Three contact leaves must ride on one relay armature, insulated from it and from each other. Origin: the armature's rocking edge, at its underside; x is negative towards the contacts.

The armature is 1.2 mm thick and carries 0.2 mm of insulating film, which needs locating. Two 1.6 mm rivets at x = -6, y = ±5 hold the part down; their grip is 4.45 mm from the underside. The leaves, 6.2 x 0.2 mm, lie at z = 2.35 and y = 0 and ±10. Each has a 1.6 mm hole at x = -6, and its contact, at x = -18.8, pushes up with 0.34 N.

The yoke's ears guide the armature but are only 1.4 mm high. If the relay is dropped, the armature must not jump out. The cover's inside is at z = 8.1 and y = ±13.9; at rest the armature is raised 3°.

Up to about 120 °C, flame retardant, 500,000 a year.

Loose leaves would need fasteners and would shift, so the plastic is moulded round all three at once. Resin fills the hole in each leaf and locks it. Glass-filled flame-retardant PA6 stands the heat.

The bar is 4.5 x 27.2 mm and runs from z = 1.4, on the film, to 4.45. The leaves lie in the mould's parting plane. Between a leaf's edge and the nearest rivet hole there is 5 - 0.9 - 3.1 = 1 mm of plastic.

Two fins between the poles, 7.2 mm long, stand out in front and behind and lengthen the surface path from leaf to leaf.

Under the bar, two 2.8 mm bosses as high as the film is thick locate it round the rivets.

Over the outer poles, blocks rise to z = 7. With the armature at rest their tops are about 0.7 mm below the cover, and about 1.1 mm when it is pulled in. A straight lift therefore stops short of the ears' 1.4 mm.

The part in FreeCAD (millimetres):

```python
"""Carrier."""

import math

import FreeCAD as App
import Part
from FreeCAD import Vector

PITCH = 10
POLES = (-PITCH, 0, PITCH)
DRAFT = 0.5
ARM_T = 1.2
FILM_T = 0.2
CARRIER_X, CARRIER_L, CARRIER_W, CARRIER_TOP, BLOCK_TOP, BOSS_D = -6, 4.5, 27.2, 4.45, 7, 2.8
LEAF_T, LEAF_W, LEAF_Z = 0.2, 6.2, 2.35
LEAF_BEND_X, ANCHOR_D = -3.2, 1.6
KINK_X = -10.3
RIVET_D = 1.6
RIVET_PLAY = 0.2
RIVET_HOLES = [(CARRIER_X, y, RIVET_D + RIVET_PLAY) for y in (-PITCH / 2, PITCH / 2)]


def rounded_rectangle(center, length, width, r):
    x, y = length / 2 - r, width / 2 - r
    corners = [(x, y), (-x, y), (-x, -y), (x, -y)]
    arcs = [
        Part.makeCircle(r, center + Vector(cx, cy, 0), Vector(0, 0, 1), 90 * i, 90 * (i + 1))
        for i, (cx, cy) in enumerate(corners)
    ]
    edges = []
    for i, arc in enumerate(arcs):
        following = arcs[(i + 1) % 4]
        edges += [arc, Part.makeLine(arc.Vertexes[-1].Point, following.Vertexes[0].Point)]
    return Part.Wire(edges)


def drafted_block(y, length, width, r, z, z_end, taper):
    """A rounded block on the carrier's centre line that narrows from z to z_end."""
    inset = abs(z_end - z) * math.tan(math.radians(taper))
    start = rounded_rectangle(Vector(CARRIER_X, y, z), length, width, r)
    end = rounded_rectangle(Vector(CARRIER_X, y, z_end), length - 2 * inset, width - 2 * inset, r - inset)
    return Part.makeLoft([start, end], True, True)


def make_leaf(y):
    """The flat of a leaf, with the hole that anchors it in the carrier."""
    leaf = Part.makeBox(LEAF_BEND_X - KINK_X, LEAF_W, LEAF_T, Vector(KINK_X, y - LEAF_W / 2, LEAF_Z))
    return leaf.cut(Part.makeCylinder(ANCHOR_D / 2, LEAF_T + 2, Vector(CARRIER_X, y, LEAF_Z - 1)))


under = ARM_T + FILM_T
halves = []
for z_end in (CARRIER_TOP, under):
    bar = drafted_block(0, CARRIER_L, CARRIER_W, 0.3, LEAF_Z, z_end, DRAFT)
    # creepage fins between the poles
    fins = [drafted_block(y, 7.2, 1.2, 0.3, LEAF_Z, z_end, DRAFT) for y in (-PITCH / 2, PITCH / 2)]
    halves.append(bar.multiFuse(fins).removeSplitter())
carrier = halves[0].fuse(halves[1])

# under the cover these keep the armature between its ears
blocks = [
    drafted_block(y, CARRIER_L - 0.1, 3.8, 0.4, CARRIER_TOP, BLOCK_TOP, 1)
    for y in (-PITCH, PITCH)
]
carrier = carrier.multiFuse(blocks).removeSplitter()
carrier = carrier.makeFillet(0.25, [e for e in carrier.Edges if e.CenterOfMass.z > BLOCK_TOP - 0.01])

# bosses locate the insulator
bosses = [Part.makeCylinder(BOSS_D / 2, FILM_T, Vector(x, y, ARM_T)) for x, y, _ in RIVET_HOLES]
carrier = carrier.multiFuse(bosses).removeSplitter()
for x, y, d in RIVET_HOLES:
    carrier = carrier.cut(Part.makeCylinder(d / 2, BLOCK_TOP, Vector(x, y, 0)))

for y in POLES:
    carrier = carrier.cut(make_leaf(y))

result = carrier.removeSplitter()
Part.show(result)
```
